- Thigh half of a powered prosthetic knee. Datum: knee axis, x forward, z up, y sideways, mm.
- Above: adapter plate at z 57, four M6 on a 36 square centred at x -4.
- Hinge: 12 shaft, held by an M6 set screw from above, in a fork slot 26.2 wide, whose cheeks are rounded to radius 20 about the axis and whose floor, open in front for the plunger, lies 14 below it; a 24 × 1.5 thrust washer each side. A guard before the fork has an inner radius of 22.5 about the axis; no finger may get in.
- Drive: an eye 15 wide on a 10 pin at x -66, z 45. The pin has a 16 × 6 head and an M6 end.
- Straight stop: strikes a flat plunger at x 4, about 19 below the axis, with up to 8 kN.
- Bent stop: holds two rubber pads, 24 × 14 × 15, centred at x -37, y ±15.5, faces at z 20. They must bulge freely.
- Loads: 4 kN at the pin, 136 N m sideways.
- Two a year.

Hinge, drive and both stops meet in one piece, so it is milled from 7075-T6 billet, with knee and crank bores reamed in one set-up to keep them parallel.

- **Tongue:** 25 wide. The washers stand 0.5 proud of their seats, which leaves 0.2 of play in the fork. Its neck is about 25 × 25: 136 N m / 2,600 mm³ = 52 MPa.
- **Front:** a drum of radius 22 about the axis keeps a 0.5 gap to the guard at every bend. It ends in a nose with its back at x 4, crowned to radius 10 so that the tip never bears.
- **Clevis:** 15.2 wide between ears of 17.4. The pin's head sits in a recess 6.2 deep with 0.2 under it, so tightening doesn't draw the ears together.
- **Pads:** pockets 11 deep locate each pad's foot over the last 1 mm and leave 1 all round the rest.
- **Top:** a well 32 across and 20 deep saves mass and leaves a floor of 13.

The model, in CadQuery:

```python
"""Knee block."""

from math import radians, sqrt, tan
import cadquery as cq

CRANK_X, CRANK_Z = -66, 45
LEAD_IN, SEAT_PLAY, SEAT_DEPTH, DRILL_POINT = 0.5, 0.1, 1, 140
PITCH = {2.5: 0.45, 3: 0.5, 4: 0.7, 5: 0.8, 6: 1, 8: 1.25}
TAP_DRILL = {2.5: 2.05, 3: 2.5, 4: 3.3, 5: 4.2, 6: 5, 8: 6.8}
CLEARANCE = {2.5: 2.9, 3: 3.4, 4: 4.5, 5: 5.5, 6: 6.6}
SLOT_LEAD, SLOT_LEAD_ANGLE = 1, 30  # at the clevis's mouth
SLOT_LEAD_L = SLOT_LEAD / tan(radians(SLOT_LEAD_ANGLE))
KNEE_WASHER = (12, 24)
FOUR_HOLE = 36
ADAPTER_X = -4
BLOCK_W, BLOCK_TOP, BLOCK_UNDER, BLOCK_BACK, BLOCK_FRONT = 50, 57, 24, -78, 21
HUB_R, TONGUE_W, TONGUE_ROOT, THROAT_X, THROAT_R, NECK_X = 13, 25, 2, 15, 8, -10
DRUM_R, NOSE_FACE = 22, 4  # the tongue's front is a drum about the knee's axis; it ends inside the fork in a nose, whose back is the extension stop
CROWN_Z, CROWN_R = -18, 10  # from here down the nose's back is crowned, so that its tip never bears
BLOCK_SIDE = [(BLOCK_BACK, BLOCK_TOP, 12), (BLOCK_BACK, BLOCK_UNDER, 10), (NECK_X, BLOCK_UNDER, 6.5), (-HUB_R, 6, 20), (-HUB_R, -HUB_R, HUB_R),
              (THROAT_X, -HUB_R), (THROAT_X, 26, THROAT_R), (BLOCK_FRONT, 42, 4), (BLOCK_FRONT, BLOCK_TOP, 0)]
CLEVIS_W, CLEVIS_END = 15.2, -44
WELL_D, WELL_DEPTH, BLOCK_THREAD, SET_THREAD_Z = 32, 20, 13, 20  # the lightening well under the adapter plate leaves a floor of 13 over the tongue
KNEE_D = 12
SHAFT_PLAY = 0.2
CRANK_HEAD = (16, 6)
CRANK_JOURNAL = 31
CRANK_THREAD, CRANK_BORE = 6, 10.02  # M6 at 6 N m leaves the shoulder 35 mm2 to bear on
FORK_R = 20
PAD_L = 24
PAD_W = 14
PAD_T = 15
PAD_R = 4.5
PAD_PLAY = 0.4
BACK_PAD_X, BACK_PAD_Y, PAD_BULGE = -37, 15.5, 1  # each pad is glued by its foot alone, and has room to bulge all round
CRANK_SINK = CRANK_HEAD[1] + SHAFT_PLAY


def corners(length, width):
    return [(x * length / 2, y * width / 2) for x, y in ((1, 1), (-1, 1), (-1, -1), (1, -1))]


def drilled(d, depth):
    """A drill's shape, hanging from the origin."""
    tip = depth + d / 2 / tan(radians(DRILL_POINT / 2))
    profile = cq.Workplane("XZ").polyline([(0, 0), (d / 2, 0), (d / 2, -depth), (0, -tip)]).close()
    return profile.revolve(360, (0, 0, 0), (0, 1, 0)).val()


def drill_depth(size, thread):
    return thread + 3 * PITCH[size]


def prism(points, plane, length):
    """A polygon of (u, v, corner radius), extruded by length to both sides of the plane."""
    base = cq.Workplane(plane).workplane(offset=-length)
    body = base.polyline([p[:2] for p in points]).close().extrude(2 * length)
    for u, v, r in (p for p in points if p[2:] and p[2]):
        middle = base.plane.toWorldCoords((u, v, length)).toTuple()
        body = body.edges(cq.selectors.NearestToPointSelector(middle)).fillet(r)
    return body


ADAPTER_HOLES = [(ADAPTER_X + x, y) for x, y in corners(FOUR_HOLE, FOUR_HOLE)]
PAD_POCKET = [(PAD_L + 2 * PAD_BULGE, PAD_W + 2 * PAD_BULGE, PAD_R + PAD_BULGE, PAD_T - SEAT_DEPTH), (PAD_L + PAD_PLAY, PAD_W + PAD_PLAY, PAD_R, PAD_T)]


def pad_seat():
    seat = cq.Workplane("XY")
    for length, width, r, depth in PAD_POCKET:
        seat = seat.union(cq.Workplane("XY").rect(length, width).extrude(depth).edges("|Z").fillet(r))
    return seat


drum = cq.Workplane("XZ", origin=(0, BLOCK_W / 2, 0)).circle(DRUM_R).extrude(BLOCK_W)
nose = prism(
    [(NOSE_FACE, DRUM_R), (NOSE_FACE, CROWN_Z - CROWN_R, CROWN_R), (2 * DRUM_R, CROWN_Z - CROWN_R), (2 * DRUM_R, DRUM_R)],
    "XZ", BLOCK_W / 2,
).intersect(drum)
throat = (THROAT_X, 0, sqrt(DRUM_R ** 2 - THROAT_X ** 2))
block = (
    prism(BLOCK_SIDE, "XZ", BLOCK_W / 2)
    .union(nose)
    .edges("|Y")
    .edges(cq.selectors.NearestToPointSelector(throat))
    .fillet(THROAT_R)
)

for side in (-1, 1):
    root, rim = side * TONGUE_W / 2, side * BLOCK_W
    block = block.cut(prism([(root, BLOCK_UNDER, TONGUE_ROOT), (rim, BLOCK_UNDER), (rim, -DRUM_R), (root, -DRUM_R)], "YZ", 2 * BLOCK_W))

under = cq.Workplane("XY", origin=(0, 0, BLOCK_UNDER))
clevis = under.center(CLEVIS_END - BLOCK_W / 2, 0).slot2D(BLOCK_W, CLEVIS_W).extrude(BLOCK_TOP - BLOCK_UNDER)
slot_mouth = (
    cq.Workplane("XY", origin=(BLOCK_BACK, 0, BLOCK_UNDER))
    .polyline([(SLOT_LEAD_L, CLEVIS_W / 2), (0, CLEVIS_W / 2 + SLOT_LEAD), (0, -CLEVIS_W / 2 - SLOT_LEAD), (SLOT_LEAD_L, -CLEVIS_W / 2)])
    .close()
    .extrude(BLOCK_TOP - BLOCK_UNDER)
)
block = block.cut(clevis).cut(slot_mouth)

for side in (-1, 1):
    block = block.cut(pad_seat().translate((BACK_PAD_X, side * BACK_PAD_Y, FORK_R)))

for plane, side in (("XZ", -1), ("ZX", 1)):
    cheek = cq.Workplane(plane, origin=(0, side * TONGUE_W / 2, 0))
    block = (
        block.copyWorkplane(cheek)
        .hole(KNEE_WASHER[1] + SEAT_PLAY, SEAT_DEPTH)
        .copyWorkplane(cheek.workplane(offset=-SEAT_DEPTH))
        .cskHole(KNEE_D, KNEE_D + 2 * LEAD_IN, 90, TONGUE_W)
    )

# The pin tightens on its shoulder; its head stays clear, so the ears aren't drawn together
ear = cq.Workplane("XZ", origin=(CRANK_X, -BLOCK_W / 2, CRANK_Z))
block = (
    block.copyWorkplane(ear)
    .cboreHole(CRANK_THREAD, CRANK_HEAD[0] + 1, CRANK_SINK, BLOCK_W)
    .copyWorkplane(ear.workplane(offset=-CRANK_SINK))
    .cskHole(CRANK_BORE, CRANK_BORE + 2 * LEAD_IN, 90, CRANK_JOURNAL - SHAFT_PLAY)
)

top = cq.Workplane("XY", origin=(0, 0, BLOCK_TOP))
tap_drill = drilled(TAP_DRILL[6], drill_depth(6, BLOCK_THREAD))
set_drill = drilled(CLEARANCE[6], BLOCK_TOP - SET_THREAD_Z)
block = (
    block.copyWorkplane(top)
    .pushPoints(ADAPTER_HOLES)
    .cutEach(lambda loc: tap_drill.moved(loc), True)
    .copyWorkplane(top)
    .pushPoints(ADAPTER_HOLES)
    .hole(6, BLOCK_THREAD)
    .copyWorkplane(top)
    .pushPoints([(ADAPTER_X, 0)])
    .hole(WELL_D, WELL_DEPTH)
    .copyWorkplane(top)
    .pushPoints([(0, 0)])
    .cutEach(lambda loc: set_drill.moved(loc), True)
    .copyWorkplane(top)
    .pushPoints([(0, 0)])
    .hole(6, BLOCK_TOP)
)

result = block
```
